In a robot's wrist, a short cross shaft drives a second shaft 90 mm away by an HTD 5M belt, 9 mm wide. Design the driving pulley.

The driven pulley has 18 teeth and reaches 5,500 rpm. The driving shaft may turn at 3,300 rpm at most.

Measure from the outer face of the shaft's bearing. The shaft is 8 mm, carries a 2 × 2 × 10 key and ends at 13.7. The belt's middle runs at 8.75. The bearing's inner ring is 11.5 mm across, and nothing may rub on its outer ring. A disc screwed to the shaft's end will clamp the pulley and guide the belt on that side. There is room to a radius of 30 mm.

Peak torque is 1.1 N m. Dry, under a cover. 400 a year.

The speeds give the tooth count: 18 × 5,500 / 3,300 = 30. The toothed rim is then 46.6 mm across.

The face is 10.5 mm wide for the 9 mm belt. Centred on the belt line, it begins 3.5 mm from the bearing. An 11.4 mm hub bridges that gap and touches only the inner ring. Overall length is 14 mm, 0.3 more than the shaft offers, so the end disc clamps the pulley and not the shaft. One flange, 52 mm across and 1.5 thick, is part of the pulley. The other side stays open, so the belt slides off once the disc is removed.

The pulley is turned from 7075-T6, its teeth are milled and its keyway is broached. At 1.1 N m the key presses with 275 N, about 43 MPa on its flank, which this alloy takes easily.

The part in build123d (millimetres):

```python
"""Cross pulley, about z, which points to the shaft's end. The bearing's outer face lies at z = -3.5."""

import math
from types import SimpleNamespace as Sizes
from build123d import *

LEAD = 0.5  # lead-in chamfer
BELT = Sizes(pitch=5, teeth=60, a5_teeth=70, a6_teeth=61, w=9, land=0.57, back=1.17, tooth=[(0.55, 1.93), (1.15, 1.5), (1.45, 0.8), (1.58, 0.2), (1.95, 0)])
PULLEY = Sizes(teeth=24, large=30, small=18, groove=3.175, deep=2.2, tip=0.45, face=10.5, rim=2.5, ft=1.5, cap=1.52)  # large drives small, so that the driving shaft runs more slowly
SMALL_MITRE = Sizes(module=1, teeth=20, face=4.3, toe=7.2, back=18, hub=15, bore=8, flat=0.6, shim=10)


def contour(steps, sign, lead=LEAD):
    """The (radius, z) corners of turned steps (d, z0, z1), outside (1) or inside (-1), each proud edge chamfered."""
    points = []
    for k, (d, z0, z1) in enumerate(steps):
        for z, other, way in ((z0, k - 1, 1), (z1, k + 1, -1)):
            proud = sign * (d - steps[other][0]) / 2 if 0 <= other < len(steps) else 9
            edge = min(lead, round(proud / 3, 1), round((z1 - z0) / 4, 1)) if d and proud > 0.5 else 0
            points += [(d / 2 - sign * edge, z), (d / 2, z + way * edge)][::way] if edge else [(d / 2, z)]
    return points


def turned(steps, lead=LEAD):
    """The body of a turned piece about z, from its outside and inside steps."""
    outside, inside = steps
    inside = inside or [(0, outside[0][1], outside[-1][2])]
    points = contour(outside, 1, lead) + contour(inside, -1, lead)[::-1]
    revolve(Plane.XZ * Face(Wire.make_polygon([(r, z, 0) for r, z in points])), Axis.Z)


def keyway_to(d, key):
    return d / 2 + 0.4 * key[1] + 0.2


def keyway(d, key):
    Box(keyway_to(d, key), key[0], 400, align=(Align.MIN, Align.CENTER, Align.CENTER), mode=Mode.SUBTRACT)


def pitch_r(teeth):
    return teeth * BELT.pitch / (2 * math.pi)


def pulley_steps(teeth):
    """A pulley's teeth run from z = 0 to its face width, its flange lies below."""
    od = round(2 * (pitch_r(teeth) - BELT.land), 2)
    return [(round(od + 2 * PULLEY.rim), -PULLEY.ft, 0), (od, 0, PULLEY.face)]


def groove_r(teeth):
    return pulley_steps(teeth)[1][0] / 2 - PULLEY.deep + PULLEY.groove / 2


SMALL_KEY = (2, 2, 10)
CROSS_HUB = 3.5
CROSS_PULLEY, SWIVEL_PULLEY = (([(11.4, -CROSS_HUB, -PULLEY.ft), *pulley_steps(teeth)], [(SMALL_MITRE.bore, -CROSS_HUB, PULLEY.face)]) for teeth in (PULLEY.large, PULLEY.small))


def pulley_body(steps, teeth=PULLEY.teeth):
    turned(steps)
    od = pulley_steps(teeth)[1][0]
    with BuildSketch() as toothed:
        Circle(od / 2)
        with PolarLocations(groove_r(teeth), teeth):
            Circle(PULLEY.groove / 2, mode=Mode.SUBTRACT)
        fillet(toothed.vertices(), PULLEY.tip)
    extrude(Face(Wire.make_circle(od), [toothed.wire()]), PULLEY.face, (0, 0, 1), mode=Mode.SUBTRACT)


steps = CROSS_PULLEY
teeth = PULLEY.large

with BuildPart() as pulley:
    pulley_body(steps, teeth)
    keyway(SMALL_MITRE.bore, SMALL_KEY)

result = pulley.part
```
